- Job: half of the outline that stretches a 60 × 9 cm mop sleeve. Two identical halves meet end to end at mid-frame and become one closed loop.
- Finished loop: 570 to 600 mm long, 80 to 100 mm wide.
- Datum: centre of the finished loop, x along the frame.
- The plastic centre plate has seats for 5 mm round wire: at y = ±26 out to x = 29.5, then slanting out at 55° to y = ±41. It holds each leg from x = 47 to 60.
- The plate's seats slope down 1.4° toward the tip; the floor springs the tip up by 2.8 mm in use.
- Knocks on the tip: 100 N along the frame, 50 N across it.
- Damp sleeves must not be stained by rust.
- 100,000 a year.

Stiffness in a thin outline points to steel: S355 wire, bent on a CNC former. The side knock decides its strength. Each leg carries 25 N and bends in an S over 238 mm, so 25 × 119 / 12.3 mm³ = 242 MPa, below the 355 MPa yield if the plate grips firmly.

The legs are butt welded to the twin. Each is drawn 1.5 mm long for what the weld uses up, and its end has a 0.5 mm chamfer. All bends lie in one plane, which keeps the former simple; the welding clamps set the slope. The cranks have a centreline radius of 7.5 mm, which leaves one wire diameter inside the bend.

The tip is a plain half circle of 41 mm radius that joins the legs without a corner to catch the sleeve. The finished loop is 572 mm long and 87 mm wide. The welds are dressed flush with the 5 mm wire, because their collars would not fit the plate's seats. Zinc plating follows, so that it covers the joints too.

The part in CadQuery (millimetres):

```python
"""Wire bow before welding, drawn flat: x = 0 is the end of its legs, and the finished loop's centre lies at x = UPSET."""

import cadquery as cq
import math


def slope(angle):
    return math.tan(math.radians(angle))


WIRE_D = 5
WIRE_CHAMFER = 0.5
BOW_R, TIP_X = 41, 285
WAIST_Y, WAIST_X, CRANK, CRANK_R = 26, 29.5, 55, 7.5  # of the welded loop, which is cranked in to the plate's seats at mid-frame
UPSET = 1.5
CRANK_X = WAIST_X + UPSET
CRANK_END, BOW_RUN = CRANK_X + (BOW_R - WAIST_Y) / slope(CRANK), TIP_X - BOW_R

# tangent length of the crank's bends, and its run along the sloping leg
BEND = CRANK_R * slope(CRANK / 2)
BEND_X, BEND_Y = BEND * math.cos(math.radians(CRANK)), BEND * math.sin(math.radians(CRANK))

path = (
    cq.Workplane("XY")
    .moveTo(0, WAIST_Y)
    .lineTo(CRANK_X - BEND, WAIST_Y)
    .tangentArcPoint((CRANK_X + BEND_X, WAIST_Y + BEND_Y), relative=False)
    .lineTo(CRANK_END - BEND_X, BOW_R - BEND_Y)
    .tangentArcPoint((CRANK_END + BEND, BOW_R), relative=False)
    .lineTo(BOW_RUN, BOW_R)
    .threePointArc((TIP_X, 0), (BOW_RUN, -BOW_R))
    .lineTo(CRANK_END + BEND, -BOW_R)
    .tangentArcPoint((CRANK_END - BEND_X, -BOW_R + BEND_Y), relative=False)
    .lineTo(CRANK_X + BEND_X, -WAIST_Y - BEND_Y)
    .tangentArcPoint((CRANK_X - BEND, -WAIST_Y), relative=False)
    .lineTo(0, -WAIST_Y)
    .wire()
)

bow = (
    cq.Workplane("YZ")
    .center(WAIST_Y, 0)
    .circle(WIRE_D / 2)
    .sweep(path)
    .faces("<X")
    .edges()
    .chamfer(WIRE_CHAMFER)
)

result = bow
```
